Sprung lock pins hold the arms, batteries and payload of a survey drone. Each pin sits in a stepped hole, and this part closes the hole behind it. Depths are from the housing's outer face.

- Housing: M8 x 1 thread, 7.5 mm deep; the smallest housing has a face of 12 mm diameter.
- Pin: its stem, 3.34 mm in diameter, passes out through this part and must slide freely. A shoulder of 4.6 mm diameter lies 9.5 deep when the pin is home, and must be stopped after 4 mm of pull.
- Spring: 6.2 mm outside, 0.5 mm wire, bears on this part's inner end with 2 to 5 N.
- A pull knob rests 1.8 mm above the face.
- Users tug hard at the end of the stroke. Dust and damp get in.
- Needed: 1,050 a year.

Three jobs meet in one small turned piece: bearing for the stem, seat for the spring and end stop for the pin. Brass C360 turns quickly and slides well on a steel stem without oil, which would hold dust. A thin nickel coat keeps it from tarnishing.

The inner end lies 5.5 mm deep, so the pin's shoulder meets it after exactly 9.5 − 5.5 = 4 mm. The bore is 3.5 mm, which leaves 0.16 on the stem over the full 7 mm of length.

A head of 11 mm diameter seats on the housing and fixes that depth without measuring. It is 1.5 thick, so the knob clears it by 0.3. Two flats, 9 mm across, take a spanner. Under the head the thread is relieved to 6.6 mm for 1.5 mm, so that the head can pull down flat. The thread is set with threadlocker, kept off the bore and the pin: if the rotors' vibration unscrewed the bush by more than 0.3 mm, about a third of a turn, its head would lift the knob and begin to unlock the pin.

The part in FreeCAD (millimetres):

```python
"""Lock bush."""

import FreeCAD as App
import Part
from FreeCAD import Vector

BUSH_FLATS = 9
LOCK_STEM = 3.5
LOCK_BUSH = 5.5
LOCK_HEAD = 1.5
SIDES = (1, -1)


def turned(points):
    outline = [Vector(x, 0, z) for x, z in points]
    section = Part.Face(Part.makePolygon(outline + outline[:1]))
    return section.revolve(Vector(0, 0, 0), Vector(0, 0, 1), 360)


def flats(shape, across, z):
    for side in SIDES:
        x = min(side * across / 2, side * across)
        shape = shape.cut(Part.makeBox(across / 2, 2 * across, z[1] - z[0], Vector(x, -across, z[0])))
    return shape


LOCK_NUT = [(LOCK_STEM / 2, -LOCK_BUSH), (3.4, -LOCK_BUSH), (4, 0.6 - LOCK_BUSH), (4, -1.5), (3.3, -1.5), (3.3, 0), (5.5, 0), (5.5, LOCK_HEAD), (LOCK_STEM / 2, LOCK_HEAD)]


def make_lock_bush():
    bush = turned(LOCK_NUT)
    return flats(bush, BUSH_FLATS, (0, LOCK_HEAD)).removeSplitter()


result = make_lock_bush()
Part.show(result)
```
